Compressed air at up to 0.68 MPa must cross from one half of a robot tool changer to the other without leaking, each time they are coupled. On the robot's half, measured from the coupling face, there is a recess 7 mm wide and 1.4 mm deep, then a 5 mm pocket down to 4.5 mm, with a 2.5 mm air hole beyond. The gripper's half has a 90 degree conical seat, 6.5 mm wide at its face, which leads to another 2.5 mm hole. The faces normally touch, but can stand 0.15 mm apart when the lock loses its air, and the line should still seal. The part must stay put when the halves separate, at 0 to 50 °C. Six lines in each of 300 changers make 1,800 a year.

A 45 degree rubber nose matches the seat and centres itself in it. I size it to be pushed back 0.6 mm when the faces touch, so a gap of 0.15 mm still leaves 0.45 mm.

Squeezed rubber needs somewhere to go. The head's back is only 0.6 mm below the face, while the recess is 1.4 mm deep, so the head has 0.8 mm to move into and the stem behind it gives. The stem's bore is 3 mm against 2.5 mm in the nose, so it can swell inward and still leave the air its way.

The stem is 5.05 mm in the 5 mm pocket. Two barbed ribs of 5.4 mm seal it there and hold it when the halves part. It pushes in by hand and can be replaced from the face.

Nitrile stands the oil in workshop air. It is compression moulded, with the mould's parting line at the back of the head, away from the sealing cone.

The model, in OpenSCAD:

```openscad
// Air bushing. Rubber nose that seals one air line in its conical seat, and follows the seat when the halves stand 0.15 mm apart.
//
// z = 0 is the coupling face, and +z points into the robot's half.

$fn = 96;

EDGE = 0.3;  // length of the flat crest on each rib
AIR_D = 2.5;
BUSHING_D = 6.9;
BUSHING_NOSE = 1.7;
BUSHING_SQUEEZE = 0.6;  // the seat pushes the head back so far, and the stem gives
BUSHING_FLANGE = 0.6;  // from the coupling face to the back of the head
BUSHING_DEPTH = 4.5;  // from the coupling face to the back of the stem
BUSHING_STEM_D = 5.05;
BUSHING_STEM_BORE = 3;  // the squeezed stem swells inward and still leaves the air its way
// barbed ribs that seal and hold the stem in its pocket
RIB_D = 5.4;
RIB_L = 1;
RIBS = 2;
AIR_SEAT_D = 6.5;  // 90 degree seat in the tool plate

bore = AIR_D / 2;
flange = BUSHING_D / 2;
stem = BUSHING_STEM_D / 2;
rib = RIB_D / 2;
proud = BUSHING_SQUEEZE - (BUSHING_D - AIR_SEAT_D) / 2;
rib_zs = [for (k = [RIBS:-1:1]) BUSHING_DEPTH - k * RIB_L];

// Half section through the axis, from [radius, height] points
module half() {
    polygon([
        [bore, -BUSHING_NOSE],
        [flange + proud - BUSHING_NOSE, -BUSHING_NOSE],
        [flange, -proud],
        [flange, BUSHING_FLANGE],
        [stem, BUSHING_FLANGE],
        for (z = rib_zs) each [[stem, z], [rib, z], [rib, z + EDGE]],
        [stem, BUSHING_DEPTH],
        [BUSHING_STEM_BORE / 2, BUSHING_DEPTH],
        [BUSHING_STEM_BORE / 2, BUSHING_FLANGE],
        [bore, BUSHING_FLANGE]
    ]);
}

module bushing() {
    rotate_extrude() half();
}

bushing();
```
